A charger's door turns on two concealed hinges. Each has a 30 mm long knuckle on the door, held between two fixed leaves on the box. Design the leaf. Datum is the pin's axis; x runs toward the lock side, y back into the box, in mm.

- Pin: 4.9 across, upright.
- The box's steel frame faces forward at y 15.5. A sheet lip stands on it with its outer side at x 26.5.
- A soft gasket on the shut door fills x 21.25 and beyond, back to y 2.
- Shut door: skin at y -6, rim's inner face at x -6. The rim is 1.5 thick and reaches y 12.5.
- The door swings 110° and its rim must pass freely.
- Worst load on one leaf: 60 N down, with 130 N level in any direction.
- Outdoors, coated; 8,000 a year.

When the door opens, its rim swings in behind the pin, so a straight leaf would block it. The rim's outer corner sweeps a radius of √(7.5² + 12.5²) = 14.6 mm. I therefore hook the leaf: an arm runs sideways in front, then turns back to a foot that starts at x 15.2 and is welded to the frame.

The arm's rear edge runs straight from x 15.2, y 0.07 beside the foot to x 0, y 4.5 in the eye. It starts where the rim's inner face would lie at 113°, which leaves 3° beyond full opening. An edge that followed that face as far as x 6 would clear the open rim by only 0.22 mm there, and the door's weight can draw the upper knuckle 0.25 mm that way: 0.15 of play in the leaf's hole and 0.1 in the knuckle's 5.1 bore. The rim would then touch the upper leaves just before 110°, and sooner with paint on both. With the straight edge the rim's smallest gap is the eye's 0.5 mm, which the play only halves. In front the arm ends at x 21 to clear the gasket. The eye has a radius of 5.5, half a millimetre inside the skin and rim, and a 5.2 hole.

The arm is weakest beside the foot, 5.6 x 4 mm. There 60 N down gives 60 x 15.2 / 14.9 = 61 MPa and 130 N level gives 130 x 15.2 / 20.7 = 95 MPa. S355 carries the sum more than twice over. The leaf is flat, so laser cutting from 4 mm plate finishes it.

The part in build123d (millimetres):

```python
"""Hinge leaf. Hooked so that the door's rim swings in behind the pin; the slanted edge clears the rim up to 113 degrees, and a separate stay stops the door at 110."""

from math import cos, radians, sin
from build123d import *

SHEET = 1.5
BOX_W = 540
BODY_Y = 23  # front edge of the body
WALL_X = BOX_W / 2 - SHEET
LIP_W = 488
LIP_X = 8
DOOR_SWING = 110
KNUCKLE_D = 12
HINGE_PIN_D = 5
LEAF_T = 4
HINGE_X, HINGE_Y = -WALL_X + KNUCKLE_D / 2, SHEET + KNUCKLE_D / 2
CUT = Mode.SUBTRACT


def outline(corners):
    """A face through corners (x, y) or (x, y, radius)."""
    with BuildSketch() as sketch:
        Polygon(*[c[:2] for c in corners], align=None)
        for x, y, radius in (c for c in corners if len(c) == 3):
            fillet(sketch.vertices().sort_by_distance((x, y, 0))[0], radius)
    return sketch.sketch


eye, frame, lip, slant = KNUCKLE_D / 2 - 0.5, BODY_Y - HINGE_Y, LIP_X - LIP_W / 2 - HINGE_X, radians(DOOR_SWING + 3)
stop = (15.2, (KNUCKLE_D / 2 + 15.2 * cos(slant)) / sin(slant))  # from here the edge runs straight into the eye, clear of the rim despite the pin's play
with BuildPart() as leaf:
    with BuildSketch():
        Circle(eye)
        add(outline([(0, -eye), (21, -eye, 3), (21, 3, 1), (lip, 3), (lip, frame), (15.2, frame), stop, (0, eye - 1)]))
        Circle(HINGE_PIN_D / 2 + 0.1, mode=CUT)
    extrude(amount=LEAF_T)

result = leaf.part
```
